- One of two equal plates that hang an actuator's eye from a beam of a tilting deck.
- Datum: the centre of the 20 mm pin; "up" is toward the beam, in the plate's own plane.
- The pin lies under the beam, in line with it but tilted by 15°. The plates stand square to the pin, 50 mm apart.
- Beam: steel tube, 60 × 60 mm, with corners of 8 mm radius. Because of the tilt its underside is 38 mm up at one plate and 57 mm up at the other. One shape must serve both places.
- A deck sheet covers the beam, 100 mm up at the nearest.
- Force: the actuator holds 25 kN, push or pull, shared by both plates. As the deck pitches, the force leans up to 19° out of the plates' plane, along the pin. As it rolls, the force leans up to 27° within that plane, across the beam. The two are never both full.
- Outdoors, wet. 400 a year.

Butting the plate against the beam's underside would take two shapes, because of the tilt, and would load one short weld across the tube's thin wall. I make the plate a fork that straddles the beam. Its slot is 61 mm wide and starts 37 mm up, so it clears the underside in both places. The legs end at 95 mm, short of the deck sheet, and lie against the tube's flat sides for at least 29 mm of weld. A 60 mm tube may measure up to 60.6 mm and would then not enter a slot of 60.2 mm; at 61 mm even that tube has 0.2 mm to spare on each side.

The plate is 10 mm S355, laser-cut, with the pin's hole reamed to 20 mm. Each plate takes 12.5 kN. That is 63 MPa of pressure in the hole and 43 MPa of direct stress in the two legs, which are 14.5 mm wide. Below the hole 15 mm of steel remains. The outline narrows toward the pin, with 20 mm radii.

Sideways two plates with nothing between them would be too weak. When the force leans by 19°, 8.1 kN of it acts along the pin, 4.07 kN on each plate. The weld starts up to 65 mm above the pin, and there the two legs, with a section modulus of 483 mm³, would bend at about 550 MPa; S355 yields at 355 MPa. So I ask the designer of the deck's frame for a cross plate: 8 mm S355, 90 × 50 mm, welded between the two plates with its underside 29 mm above the pin's centre. There it clears the beam, and the actuator's eye, which reaches 27 mm up. Bending then falls to about 80 MPa in the plates below it and 140 MPa in the cross plate itself. Where the beam's underside is lowest the legs are free for only 11 mm, against 27 mm at the other plate, so they take nearly all of the 8.1 kN and bend at about 260 MPa. With the pull along them that makes 320 MPa, still under the yield. The cross plate is welded in, with a jig pin through both holes, before the pair goes onto the beam, which then hides its upper side. No pair may carry an actuator without it.

When the deck rolls, the force leans across the beam instead, with 5.7 kN on each plate. That bends the legs edgewise, where they are stiffer: about 200 MPa with the pull.

The model of one plate, in OpenSCAD:

```openscad
// Deck ear.

$fn = 96;

JOIST_H = 60;
EYE_PIN = 20;
EAR_T = 10;

x = JOIST_H / 2 + 0.5;  // the tube may measure 60.6

// The corners of a symmetric outline, from its right half.
function both_sides(half) = concat(
    half,
    [for (i = [len(half) - 1 : -1 : 0]) [-half[i][0], half[i][1], half[i][2]]]
);

// The arc of radius r in the convex corner p between a and b, counterclockwise.
function arc(a, p, b, r) =
    let (
        u = (a - p) / norm(a - p),
        v = (b - p) / norm(b - p),
        h = acos(u * v) / 2,
        c = p + (u + v) / norm(u + v) * r / sin(h),
        s = p + u * r / tan(h) - c,
        start = atan2(s[1], s[0]),
        sweep = 180 - 2 * h,
        n = ceil($fn * sweep / 360)
    )
    [for (i = [0 : n]) c + r * [cos(start + sweep * i / n), sin(start + sweep * i / n)]];

function xy(c) = [c[0], c[1]];

// A sketch through corners [x, y, radius]; radius 0 stays sharp.
module outline(corners) {
    n = len(corners);
    polygon([
        for (i = [0 : n - 1])
            let (
                p = xy(corners[i]),
                r = corners[i][2],
                a = xy(corners[(i + n - 1) % n]),
                b = xy(corners[(i + 1) % n])
            )
            each (r > 0 ? arc(a, p, b, r) : [p])
    ]);
}

module ear() {
    linear_extrude(height = EAR_T)
        difference() {
            outline(both_sides([
                [20, -25, 20],
                [45, 25, 20],
                [45, 95, 5],
                [x, 95, 0],
                [x, 37, 0]
            ]));
            circle(d = EYE_PIN);
        }
}

ear();
```
